It closes a robotic mower's front housing from above against hosing; 3,000 a year. Positions are x/y from the drive axle and centre line, mirrored in y, with z from the lawn. The housing's 3 mm rim, at z 156, follows -386/52, -374/130, -364/186, -284/186, -284/82, -80/82, -57/46, with these corners rounded to 60, 80, 10, 16, 10, 16 and 8 mm. A foam seal fills a 2 mm gap. Screws of 4.2 mm rise through the floor (top z 111) at -304/148, -368/54, -360/112, -168/68, -298/171.5, -296/128, -295/78, -82/58, and 3.5 mm ones through ears at -392.5/52. Inside, it steadies 8 mm rods ending at -168/45, z 262, each pushing 70 N sideways, and a turning 6 mm journal ending at -236/0, z 257.5. A carrier slides on the rods up to z 247, its plan within -247/10, -220/32, -176/53, -158/53, -129/20; its cable arches to z 261 near the centre line, from x -158 to -110; sensors reach z 185 at -332/145. The hood above rests on rubber-sleeved 8 mm pegs at -150/28, z 266, and screws down at -320/171, z 202.5.

So many fixed points on one lid make it a moulding. PP-GF30 is stiff and cheap, and holds the rods without inserts. The skin is 2.5 mm, with a tower over the rods to z 266 and two low domes over the sensors to z 188, all drafted for a mould in two halves.

Sixteen posts reach down to the floor. They take the screws from below, so no hole pierces the top, and since they stand on the floor they also set the 2 mm gap. They are cored from above to keep their walls thin.

A lip 3.5 mm inside the rim's outline centres the cover and carries the seal. Sockets of 8.1 mm hold 12.5 mm of each rod; 70 N there is 0.7 MPa. A 6.3 mm bore is the journal's plain bearing. Cups and two posts on top take the hood.

The part in build123d (millimetres):

```python
"""Deck cover."""

import math
from build123d import *

WALL, SKIN, DRAFT = 3, 2.5, 1
PILOT = {2.9: 2.3, 3.5: 2.7, 4.2: 3.3}  # holes for tapping screws
GASKET_GAP = 2
SPINDLE_X = -168
SWIVEL_X = -332
HOOD_SCREW, HOOD_SEAT = (-320, 171), 205
HOOD_PEG = (-150, 28)
DECK_RIM = 156
DECK_FLOOR = 108
DECK_NOSE = -386
DECK_TAIL = -57
DECK_HALF = [(DECK_NOSE, 52, 60), (-374, 130, 80), (-364, 186, 10), (-284, 186, 16), (-284, 82, 10), (-80, 82, 16), (DECK_TAIL, 46, 8)]
DECK_SCREWS = [(-304, 148), (-368, 54), (-360, 112), (SPINDLE_X, 68)]
WING_SCREWS = [(-298, 171.5), (-296, 128), (-295, 78), (-82, 58)]
EAR_SCREW = (-392.5, 52)
WELL_ROOF = 135
TOWER_HALF, TOWER_TOP = [(-257, 30, 12), (-240, 44, 20), (-195, 61, 30), (-140, 61, 20), (-99, 24, 14)], 266
COVER_Z = DECK_RIM + GASKET_GAP
DOME_TOP = 188
ROD_Y = 45
ROD_Z, ROD_L = WELL_ROOF + WALL, 124
LIFT_X = -236
LIFT_Z = 165
LIFT_PLATE_T = 3
THRUST_T = 1
LIFT_SCREW_Z = LIFT_Z + LIFT_PLATE_T + THRUST_T
LIFT_SCREW_L = 88.5
SIDES = (-1, 1)
CUT = Mode.SUBTRACT


def mirrored(half):
    return half + [(x, -y, *rest) for x, y, *rest in reversed(half)]


def oblong(x0, x1, y0, y1, r=0):
    return [(x0, y0, r), (x1, y0, r), (x1, y1, r), (x0, y1, r)]


def outline_edges(corners, grow, z):
    points = [Vector(x, y, z) for x, y, _ in corners]
    hand = math.copysign(1, sum(a.cross(b).Z for a, b in zip(points, points[1:] + points[:1])))
    bends = []
    for k, (p, (_, _, r)) in enumerate(zip(points, corners)):
        u, v = (p - points[k - 1]).normalized(), (points[(k + 1) % len(points)] - p).normalized()
        turn = math.atan2(u.cross(v).Z, u.dot(v))
        p += Vector(u.Y + v.Y, -u.X - v.X) * (hand * grow / (1 + u.dot(v)))
        r = r and max(r + grow * math.copysign(1, turn * hand), 0.4)
        reach = r * math.tan(abs(turn) / 2)
        bends.append((p - u * reach, p + (v - u).normalized() * r * (1 / math.cos(turn / 2) - 1) if r else None, p + v * reach))
    edges = []
    for (a, middle, b), (onward, _, _) in zip(bends, bends[1:] + bends[:1]):
        edges += [Edge.make_three_point_arc(a, middle, b)] if middle else []
        edges.append(Edge.make_line(b, onward))
    return edges


def drafted(corners, z0, z1, draft=DRAFT, grow=0.0, past=0.0, edge=0.0):
    """A prism with that outline at z0, which leans in toward z1, runs on past z0, and has its edge at z1 rounded."""
    lean, way = math.tan(math.radians(draft)), math.copysign(1, z1 - z0)
    foot, head = outline_edges(corners, grow + past * lean, z0 - way * past), outline_edges(corners, grow - abs(z1 - z0) * lean, z1)
    if draft:
        sides = [Face(Wire.make_polygon([a @ 0, a @ 1, b @ 1, b @ 0])) if a.geom_type == GeomType.LINE else Shell.make_loft([Wire([a]), Wire([b])], ruled=True).face() for a, b in zip(foot, head)]
        solid = Solid(Shell([Face(Wire(foot)), *sides, Face(Wire(head))])).fix()
    else:
        solid = Solid.extrude(Face(Wire(foot)), (0, 0, z1 - z0 + way * past))
    return solid.fillet(edge, [e for e in solid.edges() if abs(e.center().Z - z1) < 1e-4]) if edge > 0 else solid


def post(x, y, z0, z1, d, draft=DRAFT):
    """A round boss or pin of diameter d at z1, which widens toward z0."""
    plane, length = Plane((x, y, z0), z_dir=(0, 0, z1 - z0)), abs(z1 - z0)
    return Solid.make_cone(d / 2 + length * math.tan(math.radians(draft)), d / 2, length, plane) if draft else Solid.make_cylinder(d / 2, length, plane)


def pilot(x, y, mouth, floor, screw):
    """The cored hole of a tapping screw; it narrows from its mouth."""
    return post(x, y, floor, mouth + math.copysign(0.5, mouth - floor), PILOT[screw], -0.6)


def screw_bosses(spots):
    """Adds bosses (x, y, z0, z1, screw, under) with their pilot holes; a tall one is cored out from under, the wall's far face."""
    bosses, holes = [], []
    for x, y, z0, z1, screw, under in spots:
        way, deep = math.copysign(1, z1 - z0), min(abs(z1 - z0), 31 if under is None else 4 * screw + 1)
        bosses.append(post(x, y, z0 - way * 0.5, z1, 2 * screw + 0.6, 0.75))
        holes.append(pilot(x, y, z1, z1 - way * deep, screw))
        if under is not None:
            holes.append(post(x, y, under - way, z1 - way * (deep + 2), 2 * screw - 3.6, 0.75))
    add(bosses)
    add(holes, mode=CUT)


def cover_domes(inset=0.0):
    domes = [drafted(mirrored(TOWER_HALF), COVER_Z + 1, TOWER_TOP - inset, 1.5, -inset, 2 * inset, 6 - inset)]
    return domes + [drafted(oblong(SWIVEL_X - 19, SWIVEL_X + 21, s * 124, s * 182, 12), COVER_Z + 1, DOME_TOP - inset, 1.5, -inset, 2 * inset, 4 - inset) for s in SIDES]


plan, ceiling, tip = mirrored(DECK_HALF), TOWER_TOP - SKIN, LIFT_SCREW_Z + LIFT_SCREW_L + 0.3
with BuildPart() as cover:
    add(drafted(plan, COVER_Z, COVER_Z + SKIN, 2, 2))
    add(cover_domes())
    add(cover_domes(SKIN), mode=CUT)
    add(drafted(plan, COVER_Z, DECK_RIM - 4, 2, -3.5).cut(drafted(plan, COVER_Z, DECK_RIM - 5, -2, -5.6, 1)))  # locating lip
    add([post(LIFT_X, 0, ceiling + 1, tip - 6.5, 11.5)] + [post(SPINDLE_X, s * ROD_Y, ceiling + 1, ceiling - 14, 12.6) for s in SIDES])
    add([post(HOOD_PEG[0], s * HOOD_PEG[1], TOWER_TOP - 1, TOWER_TOP + 10, 16.5) for s in SIDES])
    holes = [post(LIFT_X, 0, tip - 8, tip, 6.3), post(LIFT_X, 0, TOWER_TOP + 1, tip + SKIN, 6.3)]  # plain bearing of the lift screw, cored from above
    for x, y in mirrored([EAR_SCREW]):
        add([drafted(oblong(x - 5, DECK_NOSE + 2, y - 5, y + 5, 3), COVER_Z, COVER_Z + SKIN, 0), post(x, y, COVER_Z + 1, DECK_RIM, 7.4), post(x, y, COVER_Z + 1, DECK_RIM + 13, 7.4)])
        holes.append(pilot(x, y, DECK_RIM, DECK_RIM + 11, 3.5))
    for s in SIDES:
        holes += [post(SPINDLE_X, s * ROD_Y, ceiling - 15, ROD_Z + ROD_L + 0.3, 8.1, 0), post(HOOD_PEG[0], s * HOOD_PEG[1], TOWER_TOP + 11, TOWER_TOP, 11.6, 0.5)]
    add(holes, mode=CUT)
    posts = [(*HOOD_SCREW, DOME_TOP, HOOD_SEAT - SKIN, 4.2, None)] + [(x, y, COVER_Z, DECK_FLOOR + WALL, 4.2, COVER_Z + SKIN) for x, y in DECK_SCREWS + WING_SCREWS]
    screw_bosses(mirrored(posts))

result = cover.part
```
